- Houses the two bushes of a vertical pivot in an arm link.
- Datum: the boss's lower end, on the pin axis.
- The eye turns in a gap of 132 mm. The bushes have 4 mm flanges that lie on the boss's ends, and 1 mm of play is wanted at each.
- Each bush is 80 mm outside and goes 50 mm into the boss.
- Two plates of the link hold the boss: one from 5 to 30.4 mm, the other from 86 to 105 mm. Their holes are 110.4 mm.
- Grease enters between the bushes through an M10 × 1 nipple.
- Radial load: up to 440 kN when a tyre is gripped; slow swings of 51° without it.
- Dust and mud. 640 a year.

The gap fixes the length: 132 − 2 × 4 − 2 × 1 = 122 mm. The bushes fill 100 mm of it, and the 22 mm between them is the grease room. The nipple's hole enters at 61 mm, in the middle.

I turn the boss from S355 tube, which welds well to the link's plates. The body is 110 mm outside. Between the plates it keeps a collar of 136 mm, from 30.4 to 86 mm. The collar spaces the plates during welding, so no gauge is needed, and it stiffens the eye where the wall would be only 15 mm.

Cut through the axis, the section is about 5,100 mm², so 440 kN gives 86 MPa.

Welding shrinks the bore, so bore and end faces keep stock until then. They are finished afterwards, the bore to 80 H7 for the pressed bushes.

The model, in build123d:

```python
"""Link boss."""

import math
from build123d import *

T19 = 19.05
T25 = 25.4
BOSS_D = 110
FORK_Z0, FORK_Z1 = 180, 312  # boss faces on both sides of a link boss
BUSH_D = 80
LINK_BOSS_Z0, LINK_BOSS_Z1 = FORK_Z0 + 5, FORK_Z1 - 5
LINK_COLLAR_D, NIPPLE_SEAT = 136, 12  # the collar stiffens the eye, and spaces flange and cheek
LEAD_IN = 1
LINK_FLANGE_Z = 290
CHEEK_Z = 190
PORT, SUPPLY_PORT, COUPLER_PORT, SMALL_PORT = 18, 22, 33, 10  # ISO 9974 ports
FINE_PITCH = {PORT: 1.5, SUPPLY_PORT: 1.5, COUPLER_PORT: 2, SMALL_PORT: 1}


def outline(*corners):
    """A face through corners (x, y), or (x, y, radius) where the corner is rounded."""
    points, runs = [Vector(c[0], c[1]) for c in corners], []
    for k, (corner, at) in enumerate(zip(corners, points)):
        if len(corner) == 2 or not corner[2]:
            runs.append([at])
            continue
        back, on = (points[k - 1] - at).normalized(), (points[(k + 1) % len(points)] - at).normalized()
        half = math.acos(back.dot(on)) / 2
        leg = corner[2] / math.tan(half)
        runs.append([at + back * leg, at + (back + on).normalized() * (corner[2] / math.sin(half) - corner[2]), at + on * leg])
    edges = []
    for run, following in zip(runs, runs[1:] + runs[:1]):
        if len(run) == 3:
            edges.append(Edge.make_three_point_arc(*run))
        if (run[-1] - following[0]).length > 1e-6:
            edges.append(Edge.make_line(run[-1], following[0]))
    face = Face(Wire(edges))
    return face if face.normal_at().Z > 0 else -face


def revolved(profile):
    """A turned piece, from its half section (radius, height)."""
    with BuildPart() as part:
        with BuildSketch(Plane.XZ):
            add(outline(*profile))
        revolve(axis=Axis.Z)
    return part.part


def sleeve(outside, bore, length, collar=(), c=LEAD_IN):
    """The half section of a sleeve whose four edges are chamfered."""
    r, b = outside / 2, bore / 2
    return [(b + c, 0), (r - c, 0), (r, c), *collar, (r, length - c), (r - c, length), (b + c, length), (b, length - c), (b, c)]


LINK_BOSS_LENGTH = LINK_BOSS_Z1 - LINK_BOSS_Z0
COLLAR_Z0, COLLAR_Z1 = CHEEK_Z + T25 - LINK_BOSS_Z0, LINK_FLANGE_Z - T19 - LINK_BOSS_Z0
LINK_COLLAR = [(BOSS_D / 2, COLLAR_Z0), (LINK_COLLAR_D / 2, COLLAR_Z0), (LINK_COLLAR_D / 2, COLLAR_Z1), (BOSS_D / 2, COLLAR_Z1)]
LINK_BOSS, NIPPLE_Z = sleeve(BOSS_D, BUSH_D, LINK_BOSS_LENGTH, LINK_COLLAR), LINK_BOSS_LENGTH / 2
profile = LINK_BOSS
height = NIPPLE_Z

outside, bore = max(r for r, z in profile), min(r for r, z in profile)
with BuildPart() as boss:
    add(revolved(profile))
    with Locations(Plane((outside, 0, height), z_dir=(1, 0, 0))):  # grease nipple M10 x 1, between the two bushes
        Hole(SMALL_PORT / 2, NIPPLE_SEAT)
        Hole((SMALL_PORT - FINE_PITCH[SMALL_PORT]) / 2, outside - bore + 2)

result = boss.part
```
